Before a run the technician wets glass slides (76 x 26 x 1 mm) in a small open box, and afterwards they wait in it. Two such boxes stand in our stainer and are lifted out by a wire handle. I'd like you to design the box.

The datum is the middle of its place on a flat steel deck. A plate 3 mm thick lies on the deck, with a window of 56.6 x 106.6 mm (corners 3.3 mm) that locates the box. The handle's two feet are 5 mm rods with M3 threads, 80 mm apart, 34 mm to the right of the middle, with their ends 71 mm above the deck. Neighbours stand 30 mm to the left, 48 mm to the right, and 60 mm to the front and rear.

It holds water, buffer or alcohol, at least 250 ml, and weighs up to 0.5 kg full. Slides should be easy to grasp. 400 a year.

The box has to be tight, stand alcohol and come out the same 400 times a year. I mould it in polypropylene, with walls and floor of 1.5 mm and 1 degree of draft.

The rim measures 58 x 108 mm. The draft narrows the box to about 55.6 mm at the locating plate, so it drops into the window with half a millimetre on each side. It is 71 mm high, which puts the rim level with the handle's feet. An upright slide then stands 6.5 mm out of the box, where fingers can take it. Filled 50 mm deep it holds about 275 ml.

On the right a ledge 3 mm thick grows out of the rim, 10 mm wide and 92 mm long. The handle's feet stand on it, and two 3.4 mm holes let M3 screws in from below.

The sprue sits under the floor in a dimple 1 mm deep. What is left after trimming stays clear of the deck, so the box doesn't rock. The floor rises over the dimple and keeps its thickness.

CAD program (build123d, mm):

```python
"""Soak box. Slides are wetted in it before a run, and wait in it afterwards. Only the technician uses it."""

import math
from build123d import *

UP = (0, 0, 1)
DOWN = (0, 0, -1)
CUT = Mode.SUBTRACT
WALL, DRAFT, FLOOR_R = 1.5, 1, 0.7
RACK_X, BOX_X, BOX, BOX_RIM = 739, 733, (58, 108, 71), 3
GATE_DIMPLE = (10, 1)  # across and deep: the soak box's sprue is trimmed inside it, clear of the deck
WIRE_X = 28
WIRE_SPAN = 80


def facing(point, way, x=None):
    return Location(Plane(point, x_dir=x, z_dir=way))


CLEARANCE = {2.9: 3.2, 3: 3.4, 4: 4.5, 5: 5.5, 6: 6.6}


def about(middle, size):
    return middle - size / 2, middle + size / 2


def rods(points, way, d, length, mode=Mode.ADD):
    with Locations(*[facing(p, way) for p in points]):
        Cylinder(d / 2, length, align=(Align.CENTER, Align.CENTER, Align.MIN), mode=mode)


def outline(points):
    """A face in XY through (u, v) or, for a round corner, (u, v, radius)."""
    corners = [Vector(p[0], p[1]) for p in points]
    ends, edges = [], []
    for k, (p, here) in enumerate(zip(points, corners)):
        if len(p) == 2 or not p[2]:
            ends.append((here, here))
            continue
        a, b = (corners[k - 1] - here).normalized(), (corners[(k + 1) % len(corners)] - here).normalized()
        half = math.acos(a.dot(b)) / 2
        ends.append((here + a * (p[2] / math.tan(half)), here + b * (p[2] / math.tan(half))))
        edges.append(Edge.make_three_point_arc(ends[-1][0], here + (a + b).normalized() * (p[2] / math.sin(half) - p[2]), ends[-1][1]))
    edges += [Edge.make_line(ends[k - 1][1], ends[k][0]) for k in range(len(ends)) if (ends[k - 1][1] - ends[k][0]).length > 1e-6]
    face = Face(Wire(edges))
    return face if face.normal_at().Z > 0 else -face


def rect(us, vs, r=0):
    return [(us[0], vs[0], r), (us[1], vs[0], r), (us[1], vs[1], r), (us[0], vs[1], r)]


def prism(axis, span, *shapes, mode=Mode.ADD):
    """Outlines in (y, z), (x, z) or (x, y), extruded over the span along "x", "y" or "z"."""
    plane = {"x": Plane.YZ.offset(span[0]), "y": Plane.XZ.offset(-span[1]), "z": Plane.XY.offset(span[0])}[axis]
    extrude([plane * outline(s) for s in shapes], span[1] - span[0], dir=plane.z_dir, mode=mode)


def tapered(shapes, z0, z1, draft, mode=Mode.ADD, floor=0):
    """Outlines at z0 that lean in by the draft on their way to z1; floor: the radius round their lower end."""
    faces = [Plane.XY.offset(z0) * outline(s) for s in shapes]
    solids = [Solid.extrude_taper(f if z1 > z0 else -f, (0, 0, z1 - z0), draft) for f in faces]
    add([s.fillet(floor, s.faces().sort_by(Axis.Z)[0].edges()) if floor else s for s in solids], mode=mode)


def turned(profile, seats=(((0, 0, 0), UP),), mode=Mode.ADD):
    """A half section (r, z) revolved about each (point, way)."""
    solid = revolve(Plane.XZ * outline(profile), Axis.Z, mode=Mode.PRIVATE)
    with Locations(*[facing(*seat) for seat in seats]):
        add(solid, mode=mode)


def at_z(z, *points):
    return [(x, y, z) for x, y in points]


def tub_plan(size, grow=0.0):
    return rect(about(0, size[0] + 2 * grow), about(0, size[1] + 2 * grow), 4 + grow)


BOX_HANDLE_X = RACK_X + WIRE_X - BOX_X


def gate_dimple(wall, mode):
    """A shallow cone in the middle of a floor, as its underside or, a wall further up, as its top."""
    r, depth = GATE_DIMPLE[0] / 2, GATE_DIMPLE[1]
    turned([(0, wall), (r + 3 * depth, wall), (r, wall + depth), (0, wall + depth)], mode=mode)


def box_body():
    with BuildPart() as body:
        tapered([tub_plan(BOX)], BOX[2], 0, DRAFT, floor=WALL + FLOOR_R)
        gate_dimple(0, CUT)
        prism("z", (BOX[2] - BOX_RIM, BOX[2]), rect((0, BOX_HANDLE_X + 5), about(0, WIRE_SPAN + 12), 3))
    return body.part


with BuildPart() as box:
    add(box_body())
    tapered([tub_plan(BOX, -WALL)], BOX[2], WALL, DRAFT, CUT, FLOOR_R)
    gate_dimple(WALL, Mode.ADD)
    rods(at_z(BOX[2], *[(BOX_HANDLE_X, y) for y in about(0, WIRE_SPAN)]), DOWN, CLEARANCE[3], BOX_RIM, CUT)

result = box.part
```
